Please design the front of the small tilting case that holds a drone pilot's camera. Datum: the lens axis, at the open front of the case.

The case is 41 mm square with 4 mm corner radii, and has 1.7 mm pilot holes for tapping screws at (±14.5, ±14.5). The camera is a 22 mm cube of 14 g, carried on the back of this piece with its front at the datum plane. Its lens barrel is 12 mm across and stands 8 mm forward; the front 3 mm must stay free.

Landings reach 8 g, which is about 1 N from the camera. Stray reflections near the lens are unwelcome. The case flies in light rain, and the camera must be replaceable together with this piece. We build 100 aircraft a year, with one case each.

The camera is light, so the piece is mainly a lid that centres a lens. A 2 mm plate, 41 mm square with the case's 4 mm corners, is enough for a load of 1 N.

The lens passes through a 12.4 mm hole, 0.2 mm clear all round. Two millimetres of plate guide the barrel poorly, so a tapered collar, 19 mm across at its foot and 17 at its top, adds 2 mm more. It ends 4 mm forward of the datum and leaves the front half of the barrel free.

The back is flat, so the camera can be bonded to it and comes out with the face when four screws are undone. Their holes are 2.5 mm, for 2.2 mm tapping screws. The front edge has a 0.8 mm chamfer.

Fitted dry, the piece wouldn't keep rain out: water would creep through the 0.2 mm gap round the barrel, down the four screw holes, and under the plate. So the camera is bonded with an unbroken ring of adhesive round the hole, for which its front leaves 4.8 mm at the narrowest, and the plate is screwed down on a thin bead of neutral silicone along the case's edge, with a dab under each screw's head, as the screws lie inside the bead. The bead is cut, and all the silicone laid anew, when the camera is replaced.

Sintered PA12 makes plate and collar in one, and is dyed black to keep reflections down.

The part in build123d (millimetres):

```python
"""Camera face."""

from build123d import *

UP = (Align.CENTER, Align.CENTER, Align.MIN)
CASE = 41
FACE_T = 2
FACE_SCREW = 14.5
LENS_D = 12

# Against rain, the camera is bonded on with an unbroken ring round the hole, and plate and screw heads are bedded in neutral silicone
with BuildPart() as face:
    with BuildSketch():
        RectangleRounded(CASE, CASE, 4)
    extrude(amount=FACE_T)
    chamfer(face.faces().sort_by(Axis.Z)[-1].edges(), 0.8)
    with Locations((0, 0, FACE_T)):
        Cone(9.5, 8.5, 2, align=UP)
    Cylinder(LENS_D / 2 + 0.2, 20, mode=Mode.SUBTRACT)
    with GridLocations(2 * FACE_SCREW, 2 * FACE_SCREW, 2, 2):
        Cylinder(1.25, 20, mode=Mode.SUBTRACT)

result = face.part
```
